The rear wheel of each track on a drainage robot turns on this piece, which runs in silty water on two 6205 bearings, in oil, on a fixed axle. Measured outward from the face of the block that holds the axle, the bearings sit at 18 to 33 mm and 51 to 66 mm, a 35 × 58 × 10 seal runs on the axle inboard of them, and a cap 13 mm long with an O-ring and a 52 mm bore circlip closes the outer end. The wheel disc is 19 mm thick with its middle at 41 mm, a 68 mm bore and six 9 mm holes on an 86 mm circle; the track loads it with 4 kN, its guide horns sweep in to a radius of 69 mm, a side plate stands at 95 mm, and the yearly need is 200.

The disc's load falls between the bearings, near the middle, so they share 4 kN as 2.1 and 1.9 kN.

The outer rings turn under that load and would creep in a loose seat. The bores are therefore 51.98 mm, 0.02 under size. A web with a 46 mm bore stands between them as a shoulder for both.

Oil must stay in and silt out, so no hole breaks the wall of the oil room. The disc's six M8 screws go into a separate flange, 104 mm across and 12 mm thick, which clears the horns by 17 mm. A 67.96 mm spigot centres the disc.

The inner end is opened to 58 mm for the seal. At the outer end, a 2 mm ramp beside the circlip groove leads the cap's O-ring past its edge.

C45 is turned in two set-ups, the second in soft jaws on the spigot. The hub is 80 mm long and ends 9 mm short of the side plate.

CAD program (CadQuery, mm):

```python
"""Idler hub. z = 0 on its inner end, 6 mm outward from the face of the axle's block, and Z points outward. The Y stations count from the robot's middle, where that face lies at 161."""

import cadquery as cq

PLATE_19 = 19.05
LEAD = 0.5  # lead-in chamfer of the seal's bore and the inner bearing's; the seal is sunk by as much
SLIP = 0.04  # clearance of the disc on its spigot, taken off the spigot
TIGHT = 0.02  # interference of a bearing's outer ring that turns under its load
B6205 = (25, 52, 15, 33.6)
TWIN_SEAL_W = 10
BORE_CLIP = (55, 2.15, 2)  # DIN 472 52
TRACK_Y = 202
WHEEL_SCREWS = 6
IDLER_HUB_Y, IDLER_HUB_L, IDLER_HUB_D, IDLER_FLANGE_D, IDLER_FLANGE_T, IDLER_PCD = 167, 80, 68, 104, 12, 86
IDLER_SEAT = TRACK_Y - PLATE_19 / 2 - IDLER_HUB_Y
IDLER_BEARING_Y, IDLER_WEB_D, IDLER_SEAL_BORE = (179, 212), 46, 58
IDLER_BEARING_END = IDLER_BEARING_Y[1] + B6205[2]
CAP_L = 13


def turned(*corners):
    """A round piece about Z, its half section through the corners (diameter, z), or (diameter, z, c) where a corner is chamfered."""
    points = [cq.Vector(c[0] / 2, c[1]) for c in corners]
    cut = []
    for k, (corner, p) in enumerate(zip(corners, points)):
        beside = (points[k - 1], points[(k + 1) % len(points)])
        cut += [p + (q - p).normalized() * corner[2] for q in beside] if len(corner) == 3 else [p]
    return cq.Workplane("XZ").polyline([(p.x, p.y) for p in cut]).close().revolve(360, (0, 0, 0), (0, 1, 0))


def groove(d, z, root, width):
    """The four corners of a groove that starts at z, for turned()."""
    return [(d, z), (root, z), (root, z + width), (d, z + width)]


CAP_Y = IDLER_BEARING_END
CAP_CLIP_Y = CAP_Y + CAP_L

bore, flange, seal, clip = B6205[1] - TIGHT, IDLER_SEAT - IDLER_FLANGE_T, TWIN_SEAL_W + LEAD, CAP_CLIP_Y - IDLER_HUB_Y
web = (IDLER_BEARING_Y[0] + B6205[2] - IDLER_HUB_Y, IDLER_BEARING_Y[1] - IDLER_HUB_Y)
ramp = [(bore, clip - 2), *groove(bore, clip, *BORE_CLIP[:2])[1:]]  # the circlip's groove, with a ramp for the cap's O-ring
hub = turned((bore, seal, LEAD), (IDLER_SEAL_BORE, seal), (IDLER_SEAL_BORE, 0, LEAD), (IDLER_HUB_D, 0, 1), (IDLER_HUB_D, flange), (IDLER_FLANGE_D, flange, 1), (IDLER_FLANGE_D, IDLER_SEAT, 1),
             (IDLER_HUB_D - SLIP, IDLER_SEAT), (IDLER_HUB_D - SLIP, IDLER_HUB_L, 1), (bore, IDLER_HUB_L, 1), *ramp[::-1], *groove(bore, web[0], IDLER_WEB_D, web[1] - web[0])[::-1])
screws = cq.Workplane("XY").polarArray(IDLER_PCD / 2, 0, 360, WHEEL_SCREWS).circle(8 / 2).extrude(IDLER_HUB_L)

result = hub.cut(screws)
```
